- Beside the open trough where a bucket conveyor is filled, this part covers one chain and guides falling product into the buckets.
- Datum: x from the inside of the hood's 1 mm front toward the tail, y outward from the conveyor's middle, z from the top of the base's flange.
- Flange: y 230 to 260, with M5 threads at y 243 and x 27, 230.5 and 434
- Chain: centred on y 214, 21 wide, its top at z -47
- Buckets: their end walls' inner faces are at y 177.5, and their highest rims at z -45. Between these peaks the rims fall to z -56. They move at 0.3 m/s.
- Hood: its floor lies at z 2 to 3 and runs back to x -120. Hands that reach in under it must not get sideways to the chain.
- Tail guard: starts at x 460
- Dry food falls on it, and it is wiped in place.
- Quantity: 200 a year

Two jobs meet in one strip: a lid over the chain and a chute wall for the product. A single bend in 1 mm stainless 304 does both, and leaves one smooth corner to wipe.

The level ledge runs from y 168 to the side's outer face at 260, so it covers the chain's full width. It is 457 long and fills the flange between hood and tail guard, with 1 mm left at each end. Three 5.5 mm holes match the flange's threads.

From the ledge the skirt drops 38 mm and leans inward by 8. Its foot ends about 18 mm inside the bucket's end wall, so product lands in the bucket and not on the chain. The foot stays 7 mm above the highest rims.

The skirt runs on for another 122 mm under the hood, to wall off the chain from a hand that follows the buckets in. A flat strip there, 38 high, 1 thick and held only at one end, would bend for good at a sideways push of about 12 N at its tip. So the ledge runs on over it to x -120, narrowed to y 168 to 200. This fits under the hood's floor with 1 mm to spare, and clears the hood's side walls by 5. A push at the foot's tip then has to bend the skirt about its corner, 38 mm up, where about 38 mm of its length share the load. That takes some 38 N (230 MPa x 6.3 mm³ / 38 mm). It turns aside a hand that strays, but not one that is forced, which is left to the guard below. Dust in the 1 mm gap is wiped out with the hood off.

A finger still gets past the skirt. Between the buckets' peaks 18 mm stay open under the foot, and the chain runs only 44 mm further out, where ISO 13857 asks for 120 mm behind such a slot. Nearer still, the next peak can crush the finger against the foot, which it passes with only 7 mm between. So the trough and the product's inlet need a fixed guard round them before the machine runs. It is asked of the casing's designer: it spans the trough from the hood to the tail guard, 460 long and 520 wide, and closes round whatever brings the product in. Its openings may be up to 20 mm wide if they are at least 120 mm from both chain and buckets, and up to 120 mm wide if they are at least 850 mm from both. It can stand on both ledges and be held by their M5 screws, so this part needs no change for it.

CAD program (OpenSCAD, mm):

```openscad
// Inlet skirt front. It covers a chain along the open base, and leads the product in between the buckets' ends. Its origin is on the base's top edge, at the tail guard's start and the side's outer face (the brief's x 460, y 260); x runs toward the tail, and y inward.

$fn = 96;

CLEAR_5 = 5.5;
HALF = 260;
COVER_T = 1;
SCREW_Y = 243;
SCREW_MARGIN = 25;
BASE_TOP = 455;
HOOD_X = 160;
GUARD_X = 620;
INLET_HALF = 168;
SKIRT_FOOT = [160, 417];  // y and z
TUNNEL_X = 40;  // the skirt runs on under the hood to here
TUNNEL_LEDGE = 200;  // the ledge's outer edge there, clear of the hood's side walls
SKIRT_XS = [HOOD_X + 2, GUARD_X - 1];
SKIRT_SCREWS = 3;

ledge = [for (x = SKIRT_XS) x - GUARD_X];
skirt = [TUNNEL_X - GUARD_X, SKIRT_XS[1] - GUARD_X];

// The side view, as [y, z]
foot = [HALF - SKIRT_FOOT[0], SKIRT_FOOT[1] - BASE_TOP];
corner = [HALF - INLET_HALF, 0];
lean = atan2(foot[0] - corner[0], corner[1] - foot[1]);
turn = 90 - lean;
radius = COVER_T;  // inside the bend
bend = corner - [radius * tan(turn / 2), radius];
bend_steps = 24;
eps = 0.5;

function on_bend(r, a) = bend + r * [cos(a), sin(a)];

foot_outside = foot + COVER_T * [cos(lean), sin(lean)];

// Ledge and skirt; the ledge's outer edge lies so far in from the side's outer face.
module folded_profile(edge) {
    polygon([
        [edge, 0],
        [edge, COVER_T],
        for (i = [0:bend_steps]) on_bend(radius + COVER_T, 90 - turn * i / bend_steps),
        foot_outside,
        foot,
        for (i = [bend_steps:-1:0]) on_bend(radius, 90 - turn * i / bend_steps)
    ]);
}

// Extrudes a side view from one x to another.
module across(span) {
    translate([span[0], 0, 0])
        rotate([90, 0, 90])
            linear_extrude(span[1] - span[0])
                children();
}

// Screw places along the ledge
module seam(count) {
    first = ledge[0] + SCREW_MARGIN;
    last = ledge[1] - SCREW_MARGIN;
    for (k = [0:count - 1])
        translate([first + (last - first) * k / (count - 1), HALF - SCREW_Y, 0])
            children();
}

difference() {
    union() {
        across(skirt) folded_profile(HALF - TUNNEL_LEDGE);  // the narrow ledge stiffens the skirt under the hood
        across(ledge) folded_profile(0);
    }
    seam(SKIRT_SCREWS)
        translate([0, 0, -eps])
            cylinder(d = CLEAR_5, h = COVER_T + 2 * eps);
}
```
